This arm swings on a palletizing robot's shoulder and carries the forearm. 300 a year, dusty hall.

Datum: shoulder axis, arm's middle plane.

- Reducer output: face 160 mm right; spigot 270 mm, 5 mm deep; nine M16 on a 210 mm circle; three 16 mm pins on 160; grease outlet 91 mm below the axis, 52 mm to the front.
- Elbow, 1,200 mm up: 90 mm shaft seats either side of a 200 mm wide forearm hub; six M8 on 116, right.
- Two 140 × 50 mm buffers must stop the forearm at 29° and 151° between the arms, with up to 120 kN. Its tail swings through the arm's rear.
- A push rod with 88 mm eyes runs parallel behind, its axis 210 mm off, or 154 with the buffers spent. Its crank turns on the shoulder axis, 117 mm left of the middle plane; the boss of the crank's pin, 96 mm across with a 25 mm blend at its foot, reaches in to the rod.
- Turret buffers meet the root at 96° forward and 45° back.
- Cables enter at the root and leave left, 330 mm up.
- A 10 mm gauge pin through the turret's right cheek zeroes the shoulder, 226 mm from the axis and 80° to the rear of the arm's line.
- Peak torques: shoulder 11,000 N m, waist 10,400 N m.

Fore-and-aft bending is mild: 11,000 N m on a box 328 mm deep and 220 mm wide gives about 10 MPa. Twist from the waist governs, because the slot for the forearm's tail opens the box.

The arm is sand-cast in ductile iron round one long core, which also makes the cable duct. Walls of 8 mm thicken to 14 at the root and 12 at the slot, and an end wall and a bulkhead hold the root square. I estimate 210 MPa at the slot under peak torque, still to be tested.

The fork's cheeks have bosses that stand 105 mm from the middle plane, 5 mm clear of the forearm's hub. An 18 mm bridge between them carries both buffers. The rear wall is scooped on the push rod's side to 99 mm, where a rod eye comes within 110. At the left wall, though, the blend of the crank's boss comes down to 99 too, so with the buffers spent it would touch a sharp edge on the scoop. That edge therefore has a 6 mm chamfer, which leaves nearly 4 mm. A heel on the hub meets the rear buffer. Hub and elbow bores are finished in one clamping, so their axes are parallel.

CAD program (FreeCAD, mm):

```python
"""Lower arm: x from the shoulder axis up to the elbow, y to the rear, z from the middle plane to the right."""

import math
import FreeCAD as App
import Part
from FreeCAD import Vector

CENTRE = ((0, 0),)
DRAFT = 1.5  # on all sand patterns; the pattern maker's R6 fillets, where bosses meet walls, are left out
STOCK = 4  # machining stock on castings
PITCH = {3: 0.5, 4: 0.7, 5: 0.8, 6: 1, 8: 1.25, 10: 1.5, 12: 1.75, 16: 2, 20: 2.5, 24: 3}
GREASE_WAY, PORT_DEEP = 6, 11  # grease goes in on the motor's side of each reducer and leaves through its output face
ZERO_D = 10  # each axis is zeroed by a gauge pin in a pair of reamed holes


def polar(radius, angle, about=(0, 0)):
    return (about[0] + radius * math.cos(math.radians(angle)), about[1] + radius * math.sin(math.radians(angle)))


def circle_of(count, d, start=0, about=(0, 0)):
    return [polar(d / 2, start + 360 * k / count, about) for k in range(count)]


def grid(xs, ys):
    return [(x, y) for x in xs for y in ys]


def both(value):
    return (-value, value)


def plane(at, x_dir, z_dir):
    return App.Placement(at, App.Rotation(x_dir, z_dir.cross(x_dir), z_dir, "ZXY"))


def belt(circles, inset=0.0, z=0):
    """The outline round circles (x, y, r), anticlockwise; a negative r is a hollow."""
    if len(circles) == 1:
        x, y, r = circles[0]
        return Part.Wire(Part.makeCircle(r - inset, Vector(x, y, z)))
    following = circles[1:] + circles[:1]
    sides = []
    for (x0, y0, r0), (x1, y1, r1) in zip(circles, following):
        sides.append(math.degrees(math.atan2(y1 - y0, x1 - x0) - math.acos((r0 - r1) / math.hypot(x1 - x0, y1 - y0))))
    edges = []
    for (x0, y0, r0), (x1, y1, r1), side, after in zip(circles, following, sides, sides[1:] + sides[:1]):
        turn = (after - side) % math.copysign(360, r1 - inset)
        start = Vector(*polar(r0 - inset, side, (x0, y0)), z)
        a, b, c = (Vector(*polar(r1 - inset, angle, (x1, y1)), z) for angle in (side, side + turn / 2, after))
        edges += [Part.LineSegment(start, a).toShape(), Part.Arc(a, b, c).toShape()]
    return Part.Wire(edges)


def rounded(*corners):
    """The circles that round the corners (x, y, r) of an anticlockwise polygon."""
    circles = []
    for before, (x, y, r), after in zip(corners[-1:] + corners[:-1], corners, corners[1:] + corners[:1]):
        a, b = (Vector(p[0] - x, p[1] - y, 0).normalize() for p in (before, after))
        turn = b.cross(a).z
        centre = Vector(x, y, 0) + (a + b) * (r / abs(turn))
        circles.append((centre.x, centre.y, math.copysign(r, turn)))
    return circles


def oblong(width, height, r, at=(0, 0)):
    return [(at[0] + i * (width / 2 - r), at[1] + j * (height / 2 - r), r) for i, j in ((1, -1), (1, 1), (-1, 1), (-1, -1))]


def slab(circles, z0, z1, parting=None, edge=0):
    """An outline from z0 to z1, drafted away from the parting, with rounded edges."""
    if parting is None:
        body = Part.Face(belt(circles, 0, z0)).extrude(Vector(0, 0, z1 - z0))
    else:
        widest = min(max(parting, z0), z1)
        sections = [belt(circles, abs(z - widest) * math.tan(math.radians(DRAFT)), z) for z in sorted({z0, z1, widest})]
        body = Part.makeLoft(sections, True, True)
    if edge:
        ends = [z for z in (z0, z1) if z != parting]
        body = body.makeFillet(edge, [e for e in body.Edges if any(abs(e.CenterOfMass.z - z) < 0.001 for z in ends)])
    return body


def girder(rows, walls=None):
    """A chamfered box section lofted through rows: two points of the side view, half the width, the chamfer. With a wall for each row: its room."""
    sections = []
    for (a, b, half, bevel), wall in zip(rows, walls or [0] * len(rows)):
        a, b = Vector(*a, 0), Vector(*b, 0)
        deep, half, bevel = (b - a).Length / 2 - wall, half - wall, bevel - 0.4 * wall
        lean = deep - (half - bevel) * math.tan(math.radians(DRAFT + 1))
        side = [(lean - bevel, -half, 9), (lean, bevel - half, 9), (deep, 0, 40), (lean, half - bevel, 9), (lean - bevel, half, 9)]
        along = (b - a).normalize()
        place = plane((a + b) * 0.5, along, along.cross(Vector(0, 0, 1)))
        sections.append(belt(rounded(*side, *[(-u, -v, r) for u, v, r in side])).transformed(place.toMatrix()))
    return Part.makeLoft(sections, True, True)


def turned(*points):
    """A body of revolution, from (diameter, z)."""
    corners = [Vector(d / 2, 0, z) for d, z in points]
    return Part.Face(Part.makePolygon(corners + corners[:1])).revolve(Vector(0, 0, 0), Vector(0, 0, 1), 360)


def holes(at, z, way, *wall, inner=0, on=App.Placement()):
    """Tools for like holes whose mouths lie at z on a plane and look along it (way 1) or against it.
    wall: (diameter, height) from the mouth down; inner: diameter that a groove leaves standing."""
    tool = turned((inner, 0), *wall, (inner, wall[-1][1]))
    flip = App.Rotation(Vector(1, 0, 0), 0 if way > 0 else 180)
    return [tool.transformed((on * App.Placement(Vector(x, y, z), flip)).toMatrix()) for x, y in at]


def drilled(at, z, way, d, depth):
    return holes(at, z, way, (d, 0), (d, -depth))


def tapped(at, z, way, m, depth, through=False, on=App.Placement()):
    core = round((m - PITCH[m]) * 20) / 20
    end = [] if through else [(core, -depth), (core, -depth - 2.5 * PITCH[m])]
    return holes(at, z, way, (m, 0), (m, -depth), *end, on=on)


def seat(at, z, way, d, depth, lead=1):
    top = [(d + 2 * lead, 0), (d, -lead)] if lead else [(d, 0)]
    return holes(at, z, way, *top, (d, -depth))


def faced(at, z, way, d):
    return drilled(at, z + way * STOCK, way, d, STOCK)


PORT_SUNK = 2


def grease_port(at, z, way):
    """A spot face, and the M8 thread under it."""
    return [drilled([at], z, way, 18, PORT_SUNK), tapped([at], z - way * PORT_SUNK, way, 8, PORT_DEEP)]


SHOULDER_UP = 800
LOWER_ARM = 1200

# the shoulder's reducer
POSTS = (60, 180, 300)
OUTPUT_D = 270
POSTS_D, POST_ANGLES = 210, (-15, 0, 15)  # circle of the carrier's bolts
BOLTS = [polar(POSTS_D / 2, post + angle) for post in POSTS for angle in POST_ANGLES]
DOWELS, DOWEL_D = circle_of(3, 160, 60), 16  # the output's pins, which bear the torque of an emergency stop
OUTLET = polar(105, 210)  # place of the grease hole in the output face
OUTPUT_SPIGOT, DRIVE_PIN_IN = 5, 25  # how far an output's spigot and its pins go into the casting
GROOVE_WIDE = 5
GROOVE_DEEP = 2.7


def o_groove(at, z, way, bore):
    d = bore + 2 * GROOVE_WIDE
    return holes(at, z, way, (d, 0), (d, -GROOVE_DEEP), inner=bore)


MAIN_BUFFER = (80, 60, 12)
BLOCK_SCREWS = grid(both(45), [0])


def block_seat(at, facing):
    """The plane that a block buffer stands on, from its middle and its direction in the side view."""
    return plane(Vector(*at, 0), Vector(0, 0, 1), Vector(*polar(1, facing), 0))


CLAMP_SCREWS = 56


def clamp_holes(at, along):
    return [polar(CLAMP_SCREWS / 2, along + side, at) for side in both(90)]


OUTPUT_Z = 160
REAR_BUFFER_Z = 580  # the turret's face for the rear buffer, under the heel of the arm's hub, from the base's underside
ZERO_R = 226
ARM_WALL, FORK_IN, FORK_OUT = 8, 105, 160
ARM_ROWS = [((-15, -178), (-15, 150), 110, 25), ((220, -165), (220, 155), 110, 28), ((500, -162), (580, 124), 110, 28), ((760, -162), (830, 104), 110, 28),
            ((795, -162), (990, 108), 116, 28), ((803, -162), (998, 109), 132, 22), ((1030, -148), (1090, 112), 152, 20), ((LOWER_ARM, -103), (LOWER_ARM, 103), 153, 16)]
ARM_ROOM = [ARM_ROWS[0], *ARM_ROWS[1:4], ((815, -161), (1006, 108), 114, 28), ((845, -159), (1024, 109), 128, 26), ((1030, -148), (1090, 110), 131, 24), ((1100, -122), (1110, 104), 131, 24)]
ARM_WALLS = (14, 12, ARM_WALL, 10, 12, *[ARM_WALL] * 3)
ARM_BULKHEADS = [(-30, 5, oblong(110, 130, 40, (0, 48))), (160, 176, oblong(140, 104, 45, (-8, 8)))]  # from x, to x, window in y and z
HEEL_ANGLE = 135  # the arm's, from level, at which the heel lies on its buffer
HEEL_FACE = REAR_BUFFER_Z + MAIN_BUFFER[1] - SHOULDER_UP
HEEL = rounded((-228, HEEL_FACE, 18), (-120, HEEL_FACE, 40), (20, -100, 20), (-60, 110, 20), (-150, 30, 30))
ELBOW = [(LOWER_ARM, 0)]
THROAT_STOPS, BRIDGE_T = [((998, -119), -55), ((975, -16), 65)], 18
THROAT_BUFFERS = [tapped(BLOCK_SCREWS, 0, 1, 8, BRIDGE_T, through=True, on=block_seat(*stop)) for stop in THROAT_STOPS]


def throat(k, along, under, r):
    """A corner of the side view, along buffer k's seat from front to rear, and under it."""
    at, facing = THROAT_STOPS[k]
    return (*polar(-under, facing, polar(along, facing + 90, at)), r)


BRIDGE = rounded(throat(0, -110, 0, 3), throat(0, 40, 0, 10), throat(1, -36, 0, 10), throat(1, 340, 0, 2), throat(1, 340, ARM_WALL, 2), throat(1, 70, ARM_WALL, 20), throat(1, 34, BRIDGE_T, 20),
                 throat(1, -26, BRIDGE_T, 8), throat(0, 24, BRIDGE_T, 8), throat(0, -110, BRIDGE_T, 3))
BRIDGE_WINDOW = oblong(130, 130, 40, (0, -150))  # for the core, in the web that runs on to the rear wall
ELBOW_GAP = rounded(throat(0, -110, 4, 10), (1380, -230, 10), (1380, 190, 10), (1060, 190, 10), throat(0, 76, 4, 10))
TAIL_SLOT = rounded(throat(1, 380, 4, 10), throat(1, 0, 4, 10), (1130, 15, 10), (1130, 185, 10))
SCOOP, SCOOP_SIDE, SCOOP_WALL = rounded((-70, 120, 10), (240, 120, 100), (345, 99, 100), (440, 99, 100), (650, 123, 10), (650, 220, 10), (-70, 220, 10)), 40, 11
SCOOP_CHAMFER = 6  # on the scoop's edge at the left wall, clear of the blend of the crank's boss
HUB_D, HUB_O_RING = 300, 243
ARM_EXIT, ARM_EXIT_D, ARM_EXIT_WALL = (330, -30), 60, 14  # where the harness comes out
ARM_CLAMPS, ARM_CLAMP_Z, HUB_CLAMP, HUB_IN = [(560, -20), (950, -20)], -162, (-48, 0), 101
ELBOW_SCREWS = circle_of(6, 116, 0, ELBOW[0])
PATTERN_PAD = oblong(32, 84, 6, (286, 22))  # on the right wall, for the foundry's number


def hub_dish():
    """The as-cast hollow in the face that meets a reducer."""
    floor = OUTPUT_Z - 18
    dish = turned((0, floor), (104, floor), (116, OUTPUT_Z + STOCK), (260, OUTPUT_Z + STOCK), (264, OUTPUT_Z + 20), (0, OUTPUT_Z + 20))
    return dish.makeFillet(8, [e for e in dish.Edges if abs(e.CenterOfMass.z - floor) < 0.001 and isinstance(e.Curve, Part.Circle)])


ARM_CUTS = [
    faced(CENTRE, OUTPUT_Z + OUTPUT_SPIGOT, 1, HUB_D + 4), seat(CENTRE, OUTPUT_Z + OUTPUT_SPIGOT, 1, OUTPUT_D, OUTPUT_SPIGOT), o_groove(CENTRE, OUTPUT_Z, 1, HUB_O_RING),
    tapped(BOLTS, OUTPUT_Z, 1, 16, 28), drilled(DOWELS, OUTPUT_Z, 1, DOWEL_D, DRIVE_PIN_IN),
    drilled([OUTLET], OUTPUT_Z, 1, GREASE_WAY, OUTPUT_Z - HUB_IN - PORT_SUNK - PORT_DEEP), *grease_port(OUTLET, HUB_IN, -1),
    drilled([polar(ZERO_R, 80)], OUTPUT_Z, 1, ZERO_D, 15),
    *[cut for way in (1, -1) for cut in (faced(ELBOW, way * FORK_OUT, way, 170), seat(ELBOW, way * FORK_OUT, way, 90, FORK_OUT - FORK_IN))],
    tapped(ELBOW_SCREWS, FORK_OUT, 1, 8, 20),
    seat([ARM_EXIT], -110, -1, ARM_EXIT_D, ARM_EXIT_WALL, 0),
    tapped([p for at in ARM_CLAMPS for p in clamp_holes(at, 0)], ARM_CLAMP_Z, -1, 6, 12), tapped(clamp_holes(HUB_CLAMP, 0), HUB_IN, -1, 6, 12),
]


def lower_arm_body():
    # the side walls are flat, and each is one face, as far as the width stays the same
    faces = []
    for face in girder(ARM_ROWS).Faces:
        if face.BoundBox.ZLength < 0.01:
            z = face.CenterOfMass.z
            face = Part.Face(face.OuterWire)
            if face.normalAt(0, 0).z * z < 0:
                face.reverse()
        faces.append(face)
    body = Part.Solid(Part.Shell(faces)).removeSplitter()
    body = body.cut(slab(SCOOP, -FORK_OUT, SCOOP_SIDE, edge=6))
    body = body.cut(Part.makeLoft([belt(SCOOP, z + 110 - SCOOP_CHAMFER, z) for z in (-120, -100)], True, True))  # the left wall lies at -110
    body = body.fuse(slab([(*ELBOW[0], 108)], *both(FORK_OUT - 3), 0, 14))
    body = body.fuse(slab([(*ELBOW[0], 84)], *both(FORK_OUT + STOCK), 0))
    for at in ARM_CLAMPS:
        body = body.fuse(slab(oblong(40, 88, 14, at), ARM_CLAMP_Z, -104, 0, 4))
    body = body.fuse(slab(PATTERN_PAD, 104, 113, 0, 2))
    return body.removeSplitter()


def lower_arm_hub():
    radius = HUB_D / 2 + 3 - HUB_IN * math.tan(math.radians(DRAFT))
    hub = slab([(0, 0, radius)], HUB_IN, OUTPUT_Z + OUTPUT_SPIGOT + STOCK, HUB_IN, 6)
    heel = slab(HEEL, HUB_IN, OUTPUT_Z, HUB_IN, 6).rotated(Vector(0, 0, 0), Vector(0, 0, 1), -HEEL_ANGLE)
    return hub.fuse(heel).removeSplitter().cut(hub_dish())


def lower_arm_room():
    room = slab(ELBOW_GAP, *both(FORK_IN + 20), 0, 6)
    for way in (1, -1):
        room = room.cut(slab([(*ELBOW[0], 70)], *sorted((way * FORK_IN, way * FORK_OUT)), way * FORK_OUT, 4))
    room = room.fuse(girder(ARM_ROOM, ARM_WALLS))
    room = room.cut(slab([(x, y, r + SCOOP_WALL) for x, y, r in SCOOP], -FORK_OUT, SCOOP_SIDE + SCOOP_WALL, edge=6 + SCOOP_WALL))
    room = room.cut(slab([(*ARM_EXIT, ARM_EXIT_D / 2 + 12)], -110, ARM_EXIT_WALL - 110))
    across = plane(Vector(0, 0, 0), Vector(0, 1, 0), Vector(1, 0, 0))
    for x0, x1, window in ARM_BULKHEADS:
        room = room.cut(Part.makeBox(x1 - x0, 2 * HUB_D, 2 * HUB_D, Vector(x0, -HUB_D, -HUB_D)))
        room = room.fuse(slab(window, x0 - 12, x1 + 12).transformed(across.toMatrix()))
    room = room.fuse(slab(TAIL_SLOT, *both(FORK_IN - 6), 0, 6))
    room = room.cut(slab(BRIDGE, *both(FORK_OUT)))
    room = room.fuse(slab(BRIDGE_WINDOW, *both(BRIDGE_T)).transformed(block_seat(*THROAT_STOPS[1]).toMatrix()))
    return room.removeSplitter()


def lower_arm_casting():
    return lower_arm_body().cut(lower_arm_room()).fuse(lower_arm_hub()).removeSplitter()


arm = lower_arm_casting()
for tools in [*ARM_CUTS, *THROAT_BUFFERS]:
    arm = arm.cut(tools)

result = arm
Part.show(result)
```
